Two thin cover halves meet along the centre of a robot's back. This part supports both edges from inside and holds them flush, also when staff push the robot there with about 40 N.

Datum: the lower seat's face and screw line, on the centre plane; x rearward, z up.
- Lower seat at (0, 0), upper seat at (96, 170). Both are level sheet faces with two 3.4 mm holes 48 mm apart across the robot. Screws come from below.
- Inside of the covers at the centre: back at x = 181.5, top at z = 218.5, joined by a 92.5 mm curve. An underside sloping 36° meets the back at z = 78, and a 47.5 mm curve rounds that corner. All fall away 3° to each side.
- M3 countersunk screws come through the covers 9 mm either side of the centre: on top at x = 111, and on the back at z = 175. These places are on the outside of the covers, which are 2.5 mm thick, and the screws stand square to the curve there. They are undone for service.
- 60 a year.

The support has to match a curved seam, stand on two seats at different heights and take screws from two directions. Printed in PA12, that is one piece.

A band 32 mm wide and 3 thick follows the inside of the covers over the top, down the back and along the underside, 0.1 mm clear of them, so each half bears on about 16 mm of it. Inside the band runs a 3 mm web, about 30 mm deep at the back. Together they form a T section that stiffens the band against a push.

An arm 6 mm thick reaches forward to the lower seat, and the web's upper end stands on the upper one. Each foot is 62 x 14 mm and 12 high, with 2.3 mm pilots for thread-forming screws. The four cover screws are undone more often, so they get bosses for melted-in M3 inserts.

The model, in CadQuery:

```python
"""Back spine. Both back covers bear on it along their seam. It stands on the chest frame (the lower seat) and on the neck plate (the upper one).
It is drawn in the robot's frame: the brief's datum lies at x = 74, z = 1103.04."""

import math
import cadquery as cq

LEFT, RIGHT = -1, 1
SIDES = (LEFT, RIGHT)
PLATE = 3.04  # 11-gauge steel and aluminium
INSERT_HOLE, INSERT_L = 4, 6  # heat-set insert M3
PILOT = 2.3  # for 2.9 thread-forming screws
CHEST_WALL = 2.5
CHEST_TOP, CHEST_BACK = 1324, 258
NAPE_R, BACK_R = 95, 50
BACK_LOW, BACK_SLOPE = 1180, 36  # where the underside leaves the back, and its slope
CROWN = 3  # draft of the back covers
FRAME_Z = 1100
NECK_PLATE_Z = 1270
SPINE_X, SPINE_HALF, SPINE_T, SPINE_FOOT, SPINE_SCREW_Y = 163, 16, 3, 8, 24
SPINE_LOW_X, SPINE_HIGH_X, SEAM_SCREW_Y, SEAM_SCREW_X, SEAM_SCREW_Z = 74, 170, 9, 185, 1278

NAPE_X, NAPE_Z = CHEST_BACK - NAPE_R, CHEST_TOP - NAPE_R  # centre of the nape's arc, right above the spine's front


def tan(degrees):
    return math.tan(math.radians(degrees))


def polar(radius, degrees):
    return radius * math.cos(math.radians(degrees)), radius * math.sin(math.radians(degrees))


def chest_section(y, inset):
    """The chest's side profile at y, from SPINE_X to the back. Top, back and underside fall away from the middle."""
    fall = inset + y * tan(CROWN)
    steep = math.hypot(1, tan(BACK_SLOPE))
    back_x = CHEST_BACK - BACK_R
    back_z = BACK_LOW - BACK_R * tan(BACK_SLOPE) + BACK_R * steep

    def nape(angle):
        x, z = polar(NAPE_R - fall, angle)
        return NAPE_X + x, NAPE_Z + z

    def back(angle):
        x, z = polar(BACK_R - fall, angle)
        return back_x + x, back_z + z

    turn = BACK_SLOPE - 90
    return (
        cq.Workplane("XZ", origin=(0, y, 0))
        .moveTo(*nape(90))
        .threePointArc(nape(45), nape(0))
        .lineTo(*back(0))
        .threePointArc(back(turn / 2), back(turn))
        .lineTo(SPINE_X, BACK_LOW - (CHEST_BACK - SPINE_X) * tan(BACK_SLOPE) + fall * steep)
        .close()
        .val()
    )


def pair(x, y):
    return [(x, side * y) for side in SIDES]


def under_seam(inset, half):
    """What lies so far inside the chest's skin, on both sides of the centre seam."""
    right = cq.Solid.makeLoft([chest_section(y, inset) for y in (0, half)], True)
    return cq.Workplane(obj=right).mirror("XZ", union=True)


def seam_screws(side):
    """On the back cover beside the centre seam: points on the nape, and the ways out of it."""
    radius = NAPE_R - SEAM_SCREW_Y * tan(CROWN)
    across, up = SEAM_SCREW_X - NAPE_X, SEAM_SCREW_Z - NAPE_Z
    places = []
    for dx, dz in ((across, math.sqrt(radius**2 - across**2)), (math.sqrt(radius**2 - up**2), up)):
        point = cq.Vector(NAPE_X + dx, side * SEAM_SCREW_Y, NAPE_Z + dz)
        places.append((point, cq.Vector(dx, side * radius * tan(CROWN), dz).normalized()))
    return places


skin, low, high = CHEST_WALL + 0.1, FRAME_Z + PLATE, NECK_PLATE_Z + PLATE

spine = under_seam(skin, SPINE_HALF).cut(under_seam(skin + SPINE_T, SPINE_HALF + 1))

# web
web = (
    cq.Workplane("XZ", origin=(0, SPINE_T / 2, 0))
    .polyline([
        (SPINE_X, 1400),
        (300, 1400),
        (300, low),
        (SPINE_X, low),
        (SPINE_X, low + 30),
        (CHEST_BACK - 35, BACK_LOW + 15),
        (CHEST_BACK - 35, high + 3),
        (SPINE_X, high + 3),
    ])
    .close()
    .extrude(SPINE_T)
    .edges(cq.selectors.NearestToPointSelector((CHEST_BACK - 35, 0, BACK_LOW + 15)))
    .fillet(30)
    .edges(cq.selectors.NearestToPointSelector((CHEST_BACK - 35, 0, high + 3)))
    .fillet(20)
)
spine = spine.union(web.intersect(under_seam(skin + 1, SPINE_HALF)))

# arm to the lower foot
arm = (
    cq.Workplane("XZ", origin=(0, SPINE_T, 0))
    .polyline([
        (SPINE_LOW_X, low),
        (SPINE_X - 20, low),
        (SPINE_X + 4, low + 18),
        (SPINE_X + 4, low + 30),
        (SPINE_LOW_X, low + SPINE_FOOT + 4),
    ])
    .close()
    .extrude(2 * SPINE_T)
)
spine = spine.union(arm)

# feet, with their screw holes
for x, z in ((SPINE_LOW_X, low), (SPINE_HIGH_X, high)):
    foot = (
        cq.Workplane("XY", origin=(x, 0, z))
        .slot2D(2 * SPINE_SCREW_Y + 14, 14, 90)
        .pushPoints(pair(0, SPINE_SCREW_Y))
        .circle(PILOT / 2)
        .extrude(SPINE_FOOT + 4)
    )
    spine = spine.union(foot)

# bosses for the inserts under the seam screws
for point, way in seam_screws(LEFT) + seam_screws(RIGHT):
    seat = cq.Plane(origin=point - way * skin, normal=way)
    boss = cq.Workplane(seat).workplane(offset=-1).circle(4.5).extrude(-(INSERT_L + 2))
    hole = cq.Workplane(seat).workplane(offset=1).circle(INSERT_HOLE / 2).extrude(-(INSERT_L + 2.5))
    spine = spine.union(boss).cut(hole)

result = spine
```
